- Last section of a target track: carries a 30 kg carriage and the far-end belt pulleys. 200 a year, outdoors.
- Datum: joint end (x), rail middle (y), underside (z). Ends at x = 1,130.
- Carriage rollers: 6.8 mm gap between upper and lower treads, upper tread at z = 135, outer edges at y = ±57.5; side rollers 7 mm apart.
- Joint bars: M10 at x = 25 and 65, z = 113. Splice plate: M6 at x = 20, y = ±44.
- Foot: M6 at x = 775, y = ±44.
- Switch: M6 at x = 435 and 485, z = 35.
- M8 pulley axles (x, z): (860, 49), (975, 56), (1,095, 115). The last pulley, 70 mm across, lies at y = −8 to −29 and pulls 800 N.
- Tensioner: M6 at x = 985 and 1,015, y = −53. Its screw at (1,045, 63) shifts ±8 mm in height; a 6 mm hex key reaches it from the other side.
- Bumper: M10 at x = 1,000 and 1,065, y = 44; 9 kN along the track at full squeeze, acting at y = 93.

The rollers grip a flange from above, below and both sides of a web, which calls for an I-section. I make flanges and web 6 mm thick, which leaves 0.8 mm of play at the flange and 0.5 mm on each side of the web. The flanges are 120 mm wide, so the treads stay 2.5 mm inside the edge.

A constant section 1,130 mm long suits extrusion in 6061-T6, with 4 mm root radii. It is then sawn and drilled in a jig.

The bumper's push acts 49 mm to the side of its two M10 screws, which are 65 mm apart. Each hole takes 9,000 / 2 = 4,500 N along the track and 9,000 × 49 / 65 = 6,780 N across it. Together that is 8,140 N, or 8,140 / (10 × 6) = 136 MPa, which is about half of this alloy's yield strength of 276 MPa.

The end pulley's top is at 115 + 35 = 150 mm, above the 135 mm flange. So I mill away the near half of the top flange over the last 80 mm, with an 8 mm corner radius, and stop the cut at the web's root.

The tensioner's key needs 7 mm across its corners plus 16 mm of shift, 23 mm in all. A 25 mm hole in the web lets it through.

CAD program (FreeCAD, mm):

```python
"""Return rail."""

import FreeCAD as App
import Part
from FreeCAD import Vector

SIDES = (1, -1)
CLEAR = {6: 6.6, 10: 11}  # clearance hole for each screw
JOINTS = (1330, 2400, 3335, 4270)
ENDS = (0, *JOINTS, 5400)
RAIL_W, RAIL_H, RAIL_T, ROOT_R = 120, 135, 6, 4
FOOT_H = 35
WEB = RAIL_T / 2
DRIVE_FEET, PLAIN_FEET, ROPE_FEET, ANCHOR_FOOT = (200, 550), (1190, 2305, 2795, 4185), (790, 5045), 3810
FEET = sorted((*DRIVE_FEET, *PLAIN_FEET, *ROPE_FEET, ANCHOR_FOOT))
GAUGE = 44
END_NOTCH_X = 5320
END_NOTCH_R = 8
BAR_Z = 148
BAR_HOLES = (-65, -25, 25, 65)
SPLICE_X = 20
TENSIONER_HOLES = (-60, -30)
TENSIONER_Y = -53
SWITCH_X = (1870, 4560)
SWITCH_Z = 75
SWITCH_HOLES = (145, 195)
SWITCH_SHIFT = 450  # at the higher belt speed the drive end's switch moves in to a second pair of holes, which leaves the carriage 755 to the bumper
BUMPER_L = 80
BUMPER_HOLES = (50, 115)
AXLE_HOLE = 8.2
IDLERS, IDLER_Z = (1055, 5130), 84  # the belt returns 10 above the lower flange, and sags 3
GUIDE_PULLEY, TENSION_X, TENSION_Z, END_PULLEY = (5245, 91), 5315, 98, (5365, 150)  # all lie inside the belt; the two grooves keep it on the roller between them
SCREEN_HOLES = (130, 290, 450)
SCREEN_HOLE_Z = 70
CARRIAGE_X = 3150
CARRIAGE_L = 650
TRAVEL = (-835, 1665)


def rail_section():
    w, h, t = RAIL_W / 2, RAIL_H, RAIL_T
    half = [(w, 0), (w, t), (WEB, t), (WEB, h - t), (w, h - t), (w, h)]
    points = [Vector(0, y, z) for y, z in half + [(-y, z) for y, z in reversed(half)]]
    return Part.Face(Part.makePolygon(points + points[:1]))


BUMPER_X = [CARRIAGE_X + end + s * (CARRIAGE_L / 2 + BUMPER_L) for end, s in zip(TRAVEL, (-1, 1))]
FOOT_SCREWS = [(x, s * GAUGE) for x in FEET for s in SIDES]
SPLICE_SCREWS = [(x + a * SPLICE_X, s * GAUGE) for x in JOINTS for a in SIDES for s in SIDES]
BUMPER_SCREWS = [(x + s * a, GAUGE) for x, s in zip(BUMPER_X, (-1, 1)) for a in BUMPER_HOLES]
TENSIONER_SCREWS = [(TENSION_X + a, TENSIONER_Y) for a in TENSIONER_HOLES]
SWITCH_SCREWS = [(x - s * a, SWITCH_Z - 5) for x, s in zip(SWITCH_X, SIDES) for a in SWITCH_HOLES]
SCREEN_SCREWS = [(x, SCREEN_HOLE_Z) for x in SCREEN_HOLES]
WEB_HOLES = {CLEAR[10]: [(x + a, BAR_Z) for x in JOINTS for a in BAR_HOLES], CLEAR[6]: SWITCH_SCREWS + SCREEN_SCREWS + [(x + SWITCH_SHIFT, z) for x, z in SWITCH_SCREWS[:2]],
             AXLE_HOLE: [*((x, IDLER_Z) for x in IDLERS), GUIDE_PULLEY, END_PULLEY],
             25: [(TENSION_X, TENSION_Z)]}  # a hex key holds the tensioner's screw through the web


def rail(number):
    start, end = ENDS[number:number + 2]
    part = rail_section().extrude(Vector(end - start, 0, 0))
    roots = [e for e in part.Edges if e.Length > RAIL_H and abs(e.CenterOfMass.y) < RAIL_T]
    part = part.makeFillet(ROOT_R, roots)
    flange_holes = {CLEAR[6]: FOOT_SCREWS + SPLICE_SCREWS + TENSIONER_SCREWS, CLEAR[10]: BUMPER_SCREWS}
    holes = []
    for d, spots in flange_holes.items():
        holes += [Part.makeCylinder(d / 2, RAIL_T, Vector(x - start, y, 0)) for x, y in spots if start < x < end]
    for d, spots in WEB_HOLES.items():
        holes += [Part.makeCylinder(d / 2, RAIL_T, Vector(x - start, -WEB, z - FOOT_H), Vector(0, 1, 0))
                  for x, z in spots if start < x < end]
    return part.cut(holes)


# the end pulley rises through the flange
notch = Part.makeBox(RAIL_W, RAIL_W, RAIL_T, Vector(END_NOTCH_X - ENDS[4], -WEB - ROOT_R - RAIL_W, RAIL_H - RAIL_T))
notch = notch.makeFillet(END_NOTCH_R, [e for e in notch.Edges if e.Length < RAIL_W / 2])

result = rail(4).cut(notch)
Part.show(result)
```
